- Job: the lower part and foot of a toy walking robot's middle leg.
- It snaps sideways into a socket on the knee connector. Distances are from the socket's floor, which lies 6.1 mm from the knee's pivot axis:
  - two locking ribs, 3.06 mm apart and 1.34 mm wide, centred at 1.9 mm;
  - a round bed 3.72 mm across from 2.9 to 5.3 mm, with a 3.2 mm throat.
- The foot's tip must touch the floor 29.1 mm from the pivot axis.
- Load: about 4 N, along the leg or sideways at the tip, when a child holds the foot while the drive runs.
- Use: indoors, snapped in and out by children.
- Quantity: 100,000 a year.

The pivot-to-tip distance less the socket's floor gives the length: 29.1 - 6.1 = 23.0 mm. I make both ends alike, so a child can't fit it the wrong way round.

Each end has a 0.9 mm flange and a 2 mm neck that narrows to 2.3 mm. The socket's ribs drop into the neck and stop the rod from pulling out. The rod is 3.8 mm across, so the 3.72 mm bed stays lightly sprung on it.

Between 4.6 mm from either end the shank is a cross of four 1.3 mm ribs. That avoids a thick core that would sink in moulding, and the mould can part along two ribs without slides.

At the socket's mouth the side load bends it with 4 N x 17.7 mm = 71 N mm. The cross has a section modulus of about 3.2 mm³, so the stress is near 22 MPa. Acetal carries that and takes repeated snapping.

The part in CadQuery (millimetres):

```python
"""Shin rod."""

import cadquery as cq

ROD_D = 3.8
FLANGE = 0.9
NECK = 2
NECK_D = 2.3
ROD_EDGE = 0.25
ROD_RIB = 1.3  # the shank is a cross of four ribs
PLAIN = 4.6  # from a rod's end to its flutes
SEAT = 6.1  # from a hub to the end of a seated rod
GRIP = FLANGE + NECK / 2  # from a rod's end to the middle of its neck, where the socket's ribs lie
SHIN = 35.2  # the middle feet are shorter than the others, so that the body rears less and they keep most of its weight


def flutes(start, end):
    """The four corners that leave a cross between start and end."""
    return (
        cq.Workplane("YZ")
        .workplane(offset=start)
        .rarray(ROD_RIB + ROD_D, ROD_RIB + ROD_D, 2, 2)
        .rect(ROD_D, ROD_D)
        .extrude(end - start)
    )


def turned_rod(length):
    """A round rod along x with a flange and neck at each end."""
    r = ROD_D / 2
    return (
        cq.Workplane("XY")
        .moveTo(0, 0)
        .lineTo(0, r - ROD_EDGE)
        .lineTo(ROD_EDGE, r)
        .lineTo(FLANGE, r)
        .threePointArc((GRIP, NECK_D / 2), (FLANGE + NECK, r))
        .lineTo(length - FLANGE - NECK, r)
        .threePointArc((length - GRIP, NECK_D / 2), (length - FLANGE, r))
        .lineTo(length - ROD_EDGE, r)
        .lineTo(length, r - ROD_EDGE)
        .lineTo(length, 0)
        .close()
        .revolve(360, (0, 0, 0), (1, 0, 0))
    )


def rod(hubs):
    length = hubs - 2 * SEAT
    return turned_rod(length).cut(flutes(PLAIN, length - PLAIN))


result = rod(SHIN)
```
